A removable packing piece that lets a plug's cord clamp hold thin cord of 15 to 22 mm.

- Datum: centre line of the fixed jaw's cradle; z = 0 at the middle of its cross rib, rearward positive; y up toward the loose jaw.
- Cradle: radius 15.5 mm. The rib is 2.8 mm thick there and thickens by 0.6° a side further out.
- Loose jaw: closed, its arch peaks at y = +2.5; its ribs are centred at z = -7, +6.5 and +13.
- Wall in front at z = -7.2, with a window 8.2 mm wide from y = -24.2 to -26.4. Free depth below the cradle reaches y = -28.
- Load: 133 N along the cord, either way.
- It goes in by hand from above. For thick cord the fitter frees it through the window, from inside the open housing.
- Dry place, V-0 plastic.
- One per plug: 200,000 a year.

To squeeze 15 mm cord firmly, the gap must close well below that. Two inner ribs of 9 mm radius leave 9 + 2.5 = 11.5 mm under the closed jaw. They stand either side of the cradle's rib and between the loose jaw's ribs, so the cord is bent too. They taper to blunt tips that bite without cutting.

Two outer legs, 4 mm deep, straddle the cradle's rib with 0.15 mm play a side. The cord pull goes through them in bearing, and the latch only stops the insert from lifting out.

The latch is a spring arm 8.9 mm long and 1.1 mm thick, whose barb enters the window by 0.6 mm. Bending it that far strains it by about 1.5 × 1.1 × 0.6 / 8.9² = 1.2%, which toughened PA6 takes. The whole saddle spans 100° on a 2 mm web and is injection moulded in one piece.

The part in FreeCAD (millimetres):

```python
"""Cord insert. A saddle for thin cord: two ribs inside, two legs astride the fixed jaw's rib, and a latch in the wall in front"""

from math import radians, tan
import FreeCAD as App
import Part
from FreeCAD import Vector

DRAFT, BORE_DRAFT = 0.75, 0.6
WALL = 2.5
ROOT_R = 0.8
PLAY = 0.2
SLOT_PLAY = 0.15
BAND_Z = (42.3, 50)
CLAMP_SCREW_Z = 58.5
JAW_FRONT = 1
SADDLE_R = 15.5
INSERT_R, INSERT_WEB, INSERT_LEG, INSERT_ARC, INSERT_TAPER = 9, 2, 4, 100, 0.3
LATCH_W, LATCH_T, LATCH_L, LATCH_BARB, LATCH_LAND, LATCH_NOSE = 7, 1.1, 8.9, 0.8, 0.3, 1.5


def slope(length, angle=DRAFT):
    return length * tan(radians(angle))


def yz_face(points, x=0):
    points = [Vector(x, y, z) for y, z in points]
    return Part.Face(Part.makePolygon(points + points[:1]))


def latch_outline():
    """The insert's latch from the side: bridge, spring arm and barb"""
    top, root = INSERT_WEB - SADDLE_R, -SADDLE_R
    catch = root - LATCH_L
    tip = catch - LATCH_LAND - LATCH_NOSE
    face = BAND_Z[1] + JAW_FRONT + slope(-catch, BORE_DRAFT) + PLAY - CLAMP_SCREW_Z
    back = face + slope(LATCH_L) + LATCH_T
    return [(top, -WALL), (top, face + slope(top - catch)), (catch, face), (catch, face - LATCH_BARB), (catch - LATCH_LAND, face - LATCH_BARB), (tip, face),
            (tip, back - slope(root - tip)), (root - ROOT_R, back), (root, back + ROOT_R), (root, -WALL)]


web, leg = SADDLE_R - INSERT_WEB, SADDLE_R + INSERT_LEG
near = WALL / 2 + slope(SADDLE_R, BORE_DRAFT) + SLOT_PLAY
far = near + WALL
half = [(SADDLE_R, near), (leg, near + slope(INSERT_LEG, BORE_DRAFT)), (leg, far - INSERT_TAPER), (SADDLE_R, far),
        (INSERT_R, far - 2 * INSERT_TAPER), (INSERT_R, near + 2 * INSERT_TAPER), (web, near)]

saddle = yz_face(half + [(r, -z) for r, z in reversed(half)]).revolve(Vector(0, 0, 0), Vector(0, 0, 1), INSERT_ARC)
saddle.rotate(Vector(0, 0, 0), Vector(0, 0, 1), 180 - INSERT_ARC / 2)
latch = yz_face(latch_outline(), -LATCH_W / 2).extrude(Vector(LATCH_W, 0, 0))

result = saddle.fuse(latch).removeSplitter()
Part.show(result)
```
